Needed: a short stand that lifts a drone's satellite receiver, with its compass, off an arm in which power leads run. Below is a clamp with a flat top, 16 mm square, and an upright M5 thread 9.4 mm deep in its middle; take that top as zero. The receiver is a 34 g puck, 50 mm across with a flat underside 46 mm wide, and is stuck on with double-sided tape. Its underside should be 30 to 45 mm up. Steel is ruled out so close to a compass. The arm vibrates in flight, and rain and pesticide reach the stand; 300 a year are required.

All its surfaces are round about one axis, so the stand is turned in one piece from aluminium bar, which doesn't disturb the compass.

The M5 stud is 7 mm long, 2.4 mm shorter than the clamp's thread, so the foot seats before the stud bottoms. Its first 2 mm are undercut to 3.8 mm, which lets the 15 mm foot bear flat. That foot stays just inside the clamp's 16 mm top. Nothing in the stand's shape keeps the stud from working loose as the arm vibrates, and the compass would then turn with it and give a false heading. The thread is therefore set with medium threadlocker, and the stand screwed down firmly by its disc before the receiver is stuck on. That grade still lets the stand be unscrewed with soft-jawed pliers.

The column is solid, 15 mm thick, and 38 mm high in all. It weighs about 22 g, so boring it out would save little. Over its last 5 mm it flares to a 28 mm disc. That gives the tape 616 mm² instead of the column's 177 mm², and still lies well within the receiver's flat underside.

CAD program (OpenSCAD, mm):

```openscad
// Mast.

$fn = 96;

mast_d = 15;
mast_l = 38;
mast_stud = 7;  // M5, set with medium threadlocker
mast_outline = [
    [0, -mast_stud], [1.9, -mast_stud], [2.5, 0.6 - mast_stud],
    [2.5, -2], [1.9, -2], [1.9, 0],
    [mast_d / 2, 0], [mast_d / 2, mast_l - 5],
    [mast_d - 1, mast_l - 2], [mast_d - 1, mast_l], [0, mast_l]
];

module mast() {
    rotate_extrude()
        polygon(mast_outline);
}

mast();
```
